Each of the two lamps on a crawler is tilted by hand about a level axis, and this part is the fixed pivot between a flat arm and the lamp's split clamp, 40 a year. From the arm's face, where two M6 screws 18 mm apart come through and reach 12 mm in, the clamp begins at 18.5 mm, has a 28 mm bore up to 40 mm and then a 35 mm recess 4.5 mm deep, and holds a 380 g lamp centred at 86 mm; the arm's end is round, 56 mm in diameter. Someone may grab the lamp with 200 N, the clamp must not slide off when it is slackened, and all this happens in salt water.

Everything here turns about one axis, so the part is turned from 6061-T6 bar, tapped in a jig and anodised.

The foot is 56 mm across, like the arm's end. The wide foot matters more than the pivot's strength: a 200 N grab at 86 mm tips it over its edge with 17 Nm, which the two screws hold with 17.2/0.0275 = 625 N between them, as a 0.5 mm chamfer brings that edge in to 27.5 mm from the axis. The threads are 14 mm deep.

The foot is 18 mm thick and leaves 0.5 mm to the clamp. Then follows a journal of 28 mm diameter and 22 mm length, which sees 200 · 68/2,155 = 6 MPa at its root. A head of 34 mm, 4 mm thick, sits in the clamp's recess and keeps a slack clamp from sliding off, while the lamp can still be turned.

The part in CadQuery (millimetres):

```python
"""Lamp boss."""

import cadquery as cq

PITCH = {3: 0.5, 4: 0.7, 5: 0.8, 6: 1, 8: 1.25, 10: 1.5, 12: 1.75}
LEAD_IN = 0.5
BOSS_D, BOSS_L, JOURNAL_D, JOURNAL_L, BOSS_SCREWS = 56, 18, 28, 22, 18


def tapped(body, m, depth):
    """Blind threads, drilled three pitches deeper."""
    for d, deep in ((m, depth), (round(m - PITCH[m], 1), depth + 3 * PITCH[m])):
        body = (
            body.faces("<Z")
            .workplane(origin=(0, 0, 0))
            .pushPoints([(BOSS_SCREWS / 2, 0), (-BOSS_SCREWS / 2, 0)])
            .hole(d, deep)
        )
    return body


end = BOSS_L + JOURNAL_L
boss = (
    cq.Workplane("XY")
    .circle(BOSS_D / 2)
    .extrude(BOSS_L)
    .faces("<Z")
    .edges()
    .chamfer(LEAD_IN)
    .faces(">Z")
    .edges()
    .chamfer(4)
)
journal = cq.Workplane("XY", origin=(0, 0, BOSS_L)).circle(JOURNAL_D / 2).extrude(JOURNAL_L)
collar = (
    cq.Workplane("XY", origin=(0, 0, end))
    .circle((JOURNAL_D + 6) / 2)
    .extrude(4)
    .faces(">Z")
    .edges()
    .chamfer(LEAD_IN)
)
boss = tapped(boss.union(journal).union(collar), 6, 14)

result = boss
```
